Pupils lock a hydrogen filling plug onto a toy-sized car. This part catches the plug in front of the refill valve. Heights are from the face of the valve's flange.

- The flange is polycarbonate, 13 mm across. It has four pegs, 1.1 mm across and 1 mm high, on an 8.4 mm square. Four ridges, 5 mm long and 0.3 mm high, lie 5.4 mm from the centre, parallel to the sides of that square.
- In the middle a cap 7.6 mm across stands 1.2 mm high. A 2.8 mm stem ends at 5.25 mm, can be pushed in by 1.5 mm at most, and springs back with about 2 N.
- The plug is 6.8 mm across. Two opposite lugs, flush with its nose, are 2.6 mm wide, 1.1 mm thick and 8.8 mm across.
- It must lock by a quarter turn clockwise only, hold the stem at least 1 mm in, and not work loose.
- The plug is pushed with up to 30 N.
- Nothing may stand higher than 14 mm.
- 2,000 a year.

The stem's own spring can hold the plug in place, so the lock needs no moving part. I make a 12 mm square box, 6.4 mm high, with its back open so that a plain core forms the inside. It is polycarbonate like the flange, and its walls stand on the ridges for ultrasonic welding. The pegs fit its inner corners.

The mouth is 7 mm across with two notches 2.8 mm wide. Behind it the box is 9.6 mm wide, enough for the lugs to turn. One pair of ribs stops them after a quarter turn, and another bars the wrong way.

There the spring lifts the lugs into a recess 0.2 mm deep. Seated, the nose is at 5.2 − 1.1 = 4.1 mm and holds the stem 1.15 mm in. While turning it is at 3.9 mm and pushes 1.35 mm, with 0.15 mm of the stem's travel to spare. A recess 0.3 mm deep would leave only 0.05 mm, less than the moulded parts can vary together, so on some cars the plug would not turn.

The model, in CadQuery:

```python
"""Refill socket. Bayonet for the filling plug: its lugs pass the notches, turn a quarter clockwise up to two ribs, and the poppet's spring seats them in a detent."""

import cadquery as cq

DRAFT = 1
SOCKET_W, SOCKET_L, SOCKET_WALL, SOCKET_MOUTH, NOTCH_W = 12, 6.4, 1.2, 7, 2.8
DETENT, DETENT_RAMP, STOP_RIB_T, STOP_RIB_H = 0.2, 0.5, 1, 2.2  # behind the front wall of the socket

inside, back, lug = SOCKET_W - 2 * SOCKET_WALL, SOCKET_L - SOCKET_WALL - DETENT, NOTCH_W / 2

outline = cq.Sketch().rect(SOCKET_W, SOCKET_W).vertices().fillet(1)
socket = cq.Workplane("XY").placeSketch(outline).extrude(SOCKET_L, taper=DRAFT)

cavity = cq.Sketch().rect(inside, inside).vertices().fillet(0.5)
socket = socket.cut(cq.Workplane("XY").placeSketch(cavity).extrude(back, taper=DRAFT))

detent = [(-lug - DETENT_RAMP, back), (lug + DETENT_RAMP, back), (lug, back + DETENT), (-lug, back + DETENT)]
socket = socket.cut(cq.Workplane("YZ").polyline(detent).close().extrude(inside / 2 - 0.2, both=True))

# one pair ends the turn, the other bars the wrong way
rib_l = inside / 2 - SOCKET_MOUTH / 2 + 0.2
rib_mid, rib_side = SOCKET_MOUTH / 2 + rib_l / 2, lug + STOP_RIB_T / 2
ribs = cq.Workplane("XY").workplane(offset=back + DETENT)
socket = socket.union(
    ribs.pushPoints([(rib_mid, -rib_side), (-rib_mid, rib_side)])
    .rect(rib_l, STOP_RIB_T)
    .extrude(-STOP_RIB_H - DETENT)
)
socket = socket.union(
    ribs.pushPoints([(rib_side, -rib_mid), (-rib_side, rib_mid)])
    .rect(STOP_RIB_T, rib_l)
    .extrude(-STOP_RIB_H - DETENT)
)

front = cq.Workplane("XY").workplane(offset=back)
socket = socket.cut(front.circle(SOCKET_MOUTH / 2).extrude(SOCKET_L - back))
socket = socket.cut(front.rect(NOTCH_W, inside - 0.6).extrude(SOCKET_L - back))

# index rib on the +Y side, in line with a notch
socket = socket.union(
    cq.Workplane("XY").center(0, SOCKET_W / 2 + 0.3).rect(2.4, 1.6).extrude(SOCKET_L, taper=DRAFT)
)

result = socket
```
